This bracket holds the gear motor that rolls a milling robot's arm, 40 a year, in a dry hull. Take u across and w up from the big gear's axis, and depth forward from the motor's face: the 42 mm motor sits at w 48.1 with a 28 mm spigot and four M4 threads on a 35 mm circle, and its pinion has a 15 x 24 x 5 bearing from depth 2.5, which takes about 1.1 kN. The bracket stands on a face at depth 24.5 with M6 bolts at u ±34, w 44 and 4 mm dowels at u ±38.5, w 34.5, astride a 79 mm gear whose code ring starts at depth 8, and whose screw heads, within 25 mm of its axis, reach back to depth 5. It also holds a sensor (M3 at u −19 and −29, w 30), whose nose passes below w 25 to the code ring, and a 4 mm pin at u 24, w 32; covers leave u ±43 up to w 53, and u ±23 up to w 70.

Motor and pinion bearing must share one axis at the right distance from the gear, so a single piece carries both. I mill it from a 7075 block in two set-ups; 40 a year justifies no casting. It stays dry and needs no coat.

A 7 mm plate lies between the motor and the code ring, with 1 mm to spare. The motor's 28 mm recess and the 23.98 mm press seat for the bearing are bored in line from one side. The motor's screws are countersunk in the front of the plate, so that their heads clear the gear.

Two legs, 17.5 mm long, reach forward past the gear to the mounting face. Their inner edges are cut off aslant and clear the teeth by about 7 mm. The M6 bolts run straight through plate and legs, and the dowels fix the centre distance. The top narrows to 44 mm to enter the cover's recess.

The part in build123d (millimetres):

```python
"""Roll bracket. x is the brief's u, and z is its w + 75; the motor's face lies at y = -10, and depth runs toward -y."""

import math
from build123d import *

RIGHT = (1, 0, 0)
LEFT = (-1, 0, 0)
BACK = (0, 1, 0)
FRONT = (0, -1, 0)
UP = (0, 0, 1)
SIDES = (-1, 1)
CUT = Mode.SUBTRACT
ROLL_Z = 75
CLEARANCE = {2: 2.4, 3: 3.4, 4: 4.5, 5: 5.5, 6: 6.6, 8: 9}
TIGHT = 0.02  # the 4 mm pin's press hole is so much under its size; the dowels' holes are 0.05 over
DRILL_POINT = 0.18  # height of a 140 degree point, in diameters


def facing(point, out):
    """A place whose z axis points along out."""
    across = {RIGHT: BACK, LEFT: FRONT, BACK: LEFT}.get(out, RIGHT)
    return Location(Plane(point, x_dir=across, z_dir=out))


def symmetric(half):
    """The right half of an outline, with its mirror image."""
    return [*half, *[(-p[0], *p[1:]) for p in reversed(half)]]


def circle_of(count, radius, start=0):
    turns = [math.radians(start + 360 * k / count) for k in range(count)]
    return [(radius * math.cos(a), radius * math.sin(a)) for a in turns]


def corner_of(before, at, after, size):
    """Start, middle and end of a rounded corner; a chamfer has no middle."""
    a, b = (before - at).normalized(), (after - at).normalized()
    half = math.radians(a.get_angle(b)) / 2
    reach = size / math.tan(half) if size > 0 else -size
    middle = at + (a + b).normalized() * size * (1 / math.sin(half) - 1) if size > 0 else None
    return at + a * reach, middle, at + b * reach


def runs(points):
    """A closed outline as its lines (start, None, end) and arcs (start, middle, end)."""
    spots = [Vector(p[:2]) for p in points]
    corners = [corner_of(spots[k - 1], spots[k], spots[(k + 1) % len(spots)], p[2]) if any(p[2:]) else (spots[k], None, spots[k]) for k, p in enumerate(points)]
    both = [run for this, following in zip(corners, corners[1:] + corners[:1]) for run in (this, (this[2], None, following[0]))]
    return [run for run in both if (run[2] - run[0]).length > 1e-6]


def outline(points, plane=Plane.XY):
    with BuildSketch(plane) as sketch:
        with BuildLine():
            for start, middle, end in runs(points):
                Line(start, end) if middle is None else ThreePointArc(start, middle, end)
        make_face()
    return sketch.sketch


def across(axis, at):
    """The sketch plane across an axis: x shows (y, z), y shows (x, z), z shows (x, y)."""
    return {"x": Plane.YZ.offset(at), "y": Plane.XZ.offset(-at), "z": Plane.XY.offset(at)}[axis]


def slab(axis, points, start, end, mode=Mode.ADD):
    """Extrudes an outline along an axis."""
    extrude(outline(points, across(axis, start)), amount=end - start, dir={"x": RIGHT, "y": BACK, "z": UP}[axis], mode=mode)


def boss(axis, centres, d, start, end, mode=Mode.ADD):
    """Extrudes circles along an axis."""
    with BuildSketch(across(axis, start)) as sketch:
        with Locations(*centres):
            Circle(d / 2)
    extrude(sketch.sketch, amount=end - start, dir={"x": RIGHT, "y": BACK, "z": UP}[axis], mode=mode)


def turned(section, mode=Mode.ADD):
    revolve(outline(section, Plane.XZ), Axis.Z, mode=mode)


def bores(points, out, *steps):
    """Stepped holes: (diameter, depth) from the face inward, the last closed on the axis."""
    with BuildPart(mode=Mode.PRIVATE) as tool:
        wall = [(d / 2, -depth) for d, depth in steps]
        turned([(0, wall[0][1]), *wall, *([(0, wall[-1][1])] if wall[-1][0] else [])])
    with Locations(*[facing(p, out) for p in points]):
        add(tool.part, mode=CUT)


def drilled(points, out, d, depth):
    bores(points, out, (d, 0), (d, depth))


def blind(points, out, d, depth, lead_in=0):
    mouth = [(d + 2 * lead_in, 0), (d, lead_in)] if lead_in else [(d, 0)]
    bores(points, out, *mouth, (d, depth), (0, depth + DRILL_POINT * d))


def countersunk(points, out, d, depth):
    """For ISO 10642 heads."""
    bores(points, out, (2.24 * d, 0), (CLEARANCE[d], (2.24 * d - CLEARANCE[d]) / 2), (CLEARANCE[d], depth))


BOSS_SCREWS = [(s * 34, 119) for s in SIDES]  # roll bracket
BOSS_DOWELS = [(s * 38.5, 109.5) for s in SIDES]
MOTOR_SCREWS = circle_of(4, 17.5, 45)
ROLL_MODULE = 1.25
ROLL_TEETH = 62
ROLL_PINION_TEETH = 15
ROLL_MOTOR_Z = ROLL_Z + ROLL_MODULE * (ROLL_TEETH + ROLL_PINION_TEETH) / 2
ROLL_PLATE = -17
ROLL_MOTOR_FACE = -10
PINION_BEARINGS = (2.5, 24.5)
PINION_SEAT = 23.98
BRIDGE_BACK = ROLL_MOTOR_FACE - PINION_BEARINGS[1]
BRACKET_LEG = [(42.5, 101), (42.5, 128, 4), (27, 128), (27, 115), (39.5, 101)]  # astride the gear
READER_SCREWS = [(x, ROLL_MOTOR_FACE, 105) for x in (-19, -29)]
UNION_PIN = (24, 107)

with BuildPart() as bracket:
    slab("y", symmetric([(42.5, 101), (42.5, 128, 4), (22, 128, 5), (22, 144, 6)]), ROLL_PLATE, ROLL_MOTOR_FACE)
    for side in SIDES:
        slab("y", [(side * x, *rest) for x, *rest in BRACKET_LEG], BRIDGE_BACK, ROLL_PLATE)
    bores([(0, ROLL_MOTOR_FACE, ROLL_MOTOR_Z)], BACK, (28, 0), (28, PINION_BEARINGS[0]), (PINION_SEAT, PINION_BEARINGS[0]), (PINION_SEAT, ROLL_MOTOR_FACE - ROLL_PLATE))
    countersunk([(u, ROLL_PLATE, ROLL_MOTOR_Z + v) for u, v in MOTOR_SCREWS], FRONT, 4, ROLL_MOTOR_FACE - ROLL_PLATE)
    drilled([(x, ROLL_MOTOR_FACE, z) for x, z in BOSS_SCREWS], BACK, CLEARANCE[6], ROLL_MOTOR_FACE - BRIDGE_BACK)
    blind([(x, BRIDGE_BACK, z) for x, z in BOSS_DOWELS], FRONT, 4.05, 7)
    drilled(READER_SCREWS, BACK, 3, ROLL_MOTOR_FACE - ROLL_PLATE)  # M3
    boss("y", [UNION_PIN], 4 - TIGHT, ROLL_PLATE, ROLL_MOTOR_FACE, CUT)

result = bracket.part
```
